A 33 g toy quadcopter flies inside a cage, and this part is the cage's upper half. It keeps walls and furniture off four rotors and lets the craft roll when it tumbles. Heights count from the joint plane, on the cage's vertical axis. The lower half offers a rim of 65 mm outside radius and eight sockets, 2.86 mm across and 1.2 mm deep, at radius 61.4 mm, 11.5° each side of the four diagonals. Screws of 1.4 mm come up through them and end 2 mm above the plane.

The rotors sweep 40 mm discs centred at x, y = ±22 mm, and their outer blades run from 3.5 mm up. A bump presses the rim inward with 5 N; 7 mm of movement is allowed, with full recovery. A 40 mm propeller must pass out through the side. The finished cage may rise 59 mm above the joint. The yearly need is 100,000.

I make the dome a cap 59 mm high, nearly half a sphere, so that it rolls and has no flat top to rest on. Polypropylene is light and springs back after a bump. Moulded along the vertical axis, the cap narrows upward all the way and needs no slides.

Eight ribs, 1.3 mm thick, leave a hub of about 14 mm, where the mould is fed. They are 1.7 mm wide at the top, and the long ones reach about 2.9 mm at the rim through their draft alone. Four run down to the joint bars; the other four end on arches that frame side openings about 62 mm wide, enough for the propeller. Radii of 1.2 mm ease the rib crossings.

The lugs stand only 2.6 mm over the joint, so a bump hard enough to carry them that far takes them under the outer blades. Spigots of 2.9 mm press into the sockets and carry the side load, and a 1.1 mm pilot runs up through each for the screw.

The part in CadQuery (millimetres):

```python
"""Cage dome. z counts from the floor of the whole cage; the joint plane lies at z = 31."""

import math
import cadquery as cq

FINE_DRAFT = 0.6  # degrees, on ribs and bosses
CAGE_R = 65
CAGE_H = 90
EQUATOR = 31  # where dome and base meet
RIB_T = 1.3
RIB_W = 2
SPOKE_W = 1.7  # at the pole; the draft widens it toward the equator
HUB_D = 14
BLEND = 1.2  # radius where ribs meet
BAR_H = 2.3  # each half of a joint bar
RING_R = 31.4  # radius of a ring in the lower half's floor; here it only sets how far out rib crossings are rounded
ARCH_HALF = 36.5  # half width of a side window, projected on the plane that touches the equator
DOME_ARCH = (24.5, 29, 55)  # height of the point that it is projected from, height of its middle, rise
LUG_D = 4.8
LUG_R = 61.4
LUG_ANGLE = 11.5  # each side of a bar's middle
DOME_LUG_H = 2.6  # under the plane of the blades
SPIGOT = (2.9, 1.2)  # under each lug of the dome, a push fit in the base's lug
SCREW_D = 1.4
PILOT_D = 1.1
LEAD_IN = 0.3
ARMS = [-45, 225, 135, 45]
LUG_ANGLES = [arm + side * LUG_ANGLE for arm in ARMS for side in (-1, 1)]

rise = CAGE_H - EQUATOR
DOME_R = (CAGE_R**2 + rise**2) / (2 * rise)
DOME_CENTER = cq.Vector(0, 0, CAGE_H - DOME_R)


def dome_form(inset):
    """The solid cap whose skin, or what lies inset under it, the dome's ribs follow."""
    above = cq.Workplane("XY", origin=(0, 0, EQUATOR)).box(
        3 * CAGE_R, 3 * CAGE_R, CAGE_H, centered=(True, True, False)
    )
    return (
        cq.Workplane("XY")
        .sphere(DOME_R - inset)
        .rotate((0, 0, 0), (0, 1, 0), 90)
        .translate(DOME_CENTER)
        .intersect(above)
    )


def side_windows(grow):
    """Four oval cones that open the sides; grow moves their edge across the arch rib."""
    apex, middle, rise = DOME_ARCH
    half = ARCH_HALF + grow * (1 + (ARCH_HALF / CAGE_R) ** 2)
    rise += grow * (1 + (rise / CAGE_R) ** 2)
    ovals = [
        cq.Workplane("YZ", origin=(CAGE_R * share, 0, apex + (middle - apex) * share))
        .ellipse(rise * share, half * share, rotation_angle=-90)
        .val()
        for share in (0.45, 1.1)
    ]
    cone = cq.Solid.makeLoft(ovals, True)
    return cq.Workplane("XY").newObject(
        [cone.rotate(cq.Vector(0, 0, 0), cq.Vector(0, 0, 1), turn) for turn in (0, 90, 180, 270)]
    )


def at_lugs(body):
    """A copy at each lug, on the equator, with its +x pointing out."""
    placed = body.translate((LUG_R, 0, EQUATOR))
    return cq.Workplane("XY").newObject(
        [placed.rotate((0, 0, 0), (0, 0, 1), angle).val() for angle in LUG_ANGLES]
    )


def is_crossing(edge):
    """Whether an edge runs through the skin where ribs meet, outside the hub and above the joint."""
    p = edge.positionAt(0.5)
    return (
        edge.Length() < 3 * RIB_T
        and abs((p - DOME_CENTER).Length - (DOME_R - RIB_T / 2)) < 0.2
        and abs(p.z - EQUATOR) > 1
        and math.hypot(p.x, p.y) > RING_R + 8
    )


# spokes
grow = rise * math.tan(math.radians(FINE_DRAFT))
scallop = (HUB_D / 2 * math.sin(math.pi / 8) - SPOKE_W / 2) / (1 - math.sin(math.pi / 8))
star = (
    cq.Sketch()
    .parray(0, 0, 135, 4)
    .rect(2.2 * CAGE_R, SPOKE_W + 2 * grow)
    .clean()
    .reset()
    .vertices(cq.selectors.BoxSelector((-HUB_D / 2, -HUB_D / 2, -1), (HUB_D / 2, HUB_D / 2, 1)))
    .fillet(scallop - grow)  # the hub is the web between eight scallops
    .reset()
)
spokes = (
    cq.Workplane("XY", origin=(0, 0, EQUATOR - 1))
    .placeSketch(star)
    .extrude(rise + 2, taper=FINE_DRAFT)
)

# spokes, arches and joint bars cut from a thin skin
bars = cq.Workplane("XY", origin=(0, 0, EQUATOR)).box(3 * CAGE_R, 3 * CAGE_R, 2 * BAR_H)
skin = dome_form(0).cut(dome_form(RIB_T))
dome = (
    spokes.union(bars)
    .union(side_windows(RIB_W / 2))
    .cut(side_windows(-RIB_W / 2))
    .intersect(skin)
)
dome = dome.edges().filter(is_crossing).fillet(BLEND)

# lugs
lug = (
    cq.Workplane("XY")
    .circle(LUG_D / 2)
    .extrude(DOME_LUG_H)
    .union(
        cq.Workplane("XY").box(
            CAGE_R - LUG_R - RIB_T / 2, LUG_D - 0.4, BAR_H, centered=(False, True, False)
        )
    )
)
spigot = (
    cq.Workplane("XY")
    .circle(SPIGOT[0] / 2)
    .extrude(-SPIGOT[1])
    .faces("<Z")
    .edges()
    .chamfer(LEAD_IN)
)
pilot = (
    cq.Workplane("XZ")
    .polyline(
        [
            (0, -SPIGOT[1]),
            (SCREW_D / 2, -SPIGOT[1]),
            (PILOT_D / 2, LEAD_IN - SPIGOT[1]),
            (PILOT_D / 2, DOME_LUG_H),
            (0, DOME_LUG_H),
        ]
    )
    .close()
    .revolve(360, (0, 0, 0), (0, 1, 0))
)
dome = dome.union(at_lugs(lug)).union(at_lugs(spigot)).cut(at_lugs(pilot))

result = dome
```
